- Closes the magnetic circuit between the two legs of a DC magnet, and carries legs and coil in a bracket.
- Datum: the plane on which the legs stand, and the middle between them.
- Legs: 32 wide, 64 high, centred 36 to each side. Each has two M8 threads in its foot, 10 above and below the middle.
- Coil: lies on the same plane between and round the legs. Two M5 screws hold it, on the centre line, 17 above and below.
- Bracket: two cheeks 90 apart, welded, so that the width varies a little. Their 9 mm holes lie 14 in front of the datum plane, 22 above and below the middle.
- Flux: the armature is held with 400 N·m at 135 mm, or 2.96 kN on both poles. That takes 1.35 T in each leg.
- The joints to the legs should cost little field.
- 400 a year, in air at 40 °C.

The flux sets the section. Each leg carries 1.35 T × 32 × 64 mm = 2.8 mWb. A yoke 28 thick and 64 high passes that at 1.54 T, and at about 1.7 T where the coil's two threads cut into it. Mild steel still conducts flux well there, and since the field is steady, a solid block needs no laminations.

S235 bright bar is sawn, faced, drilled and tapped, then plated. The face under the legs is ground, because any air left in those joints uses up ampere-turns.

The block is 89.1 long. That leaves 0.46 at each end, which shims fill to suit the welded bracket, so its bolts don't pull the cheeks inward.

Screws pass through 9 mm holes from the front into the legs. The M8 threads in the ends are 15 deep and cross above and below those holes, with 3.5 of steel between. The coil's M5 threads are also 15 deep.

The model, in CadQuery:

```python
"""Magnet yoke. Joins the legs, which stand on its face at y = 0."""

import cadquery as cq

CLEAR = {3: 3.4, 4: 4.5, 5: 5.5, 6: 6.6, 8: 9, 10: 11, 12: 13.5}  # clearance holes, ISO 273 medium
THREAD_PITCH = {3: 0.5, 4: 0.7, 5: 0.8, 6: 1, 8: 1.25, 10: 1.5, 12: 1.75}
TAP_DRILL = {3: 2.5, 4: 3.3, 5: 4.2, 6: 5, 8: 6.8, 10: 8.5, 12: 10.2}
CORE_X = 52
CORE_H = 64
CORE_LEG = 32
CORE_YOKE = 28
CORE_BOLT_Z, LEG_SCREW_Z, COIL_SCREW_Z, CORE_THREAD_L = 22, 10, 17, 15
LEG_X = CORE_X - CORE_LEG / 2
CHEEK_X = 45
YOKE_SHIM = 0.46  # picked to suit the welded bracket
MAGNET_YOKE_X = CHEEK_X - YOKE_SHIM
FRONT = (0, -1, 0)
SIDES = (-1, 1)


def blind_thread(thread, length):
    """The room of a tapped hole along z: the tap drill goes two pitches deeper and ends in its point."""
    core, floor = TAP_DRILL[thread] / 2, length + 2 * THREAD_PITCH[thread]
    return (
        cq.Workplane("XZ")
        .polyline([(0, 0), (thread / 2, 0), (thread / 2, length), (core, length), (core, floor), (0, floor + 0.6 * core)])
        .close()
        .revolve(360, (0, 0, 0), (0, 1, 0))
    )


def tapped(body, thread, length, way, points):
    room = blind_thread(thread, length).val()
    for point in points:
        body = body.cut(cq.Workplane(obj=room.moved(cq.Plane(origin=point, normal=way).location)))
    return body


yoke = (
    cq.Workplane("XZ")
    .rect(2 * MAGNET_YOKE_X, CORE_H)
    .extrude(CORE_YOKE)
    .rarray(2 * LEG_X, 2 * LEG_SCREW_Z, 2, 2)
    .circle(CLEAR[8] / 2)
    .extrude(CORE_YOKE, combine="cut")
)
for s in SIDES:
    yoke = tapped(yoke, 8, CORE_THREAD_L, (-s, 0, 0), [(s * MAGNET_YOKE_X, -CORE_YOKE / 2, t * CORE_BOLT_Z) for t in SIDES])
yoke = tapped(yoke, 5, CORE_THREAD_L, FRONT, [(0, 0, s * COIL_SCREW_Z) for s in SIDES])

result = yoke
```
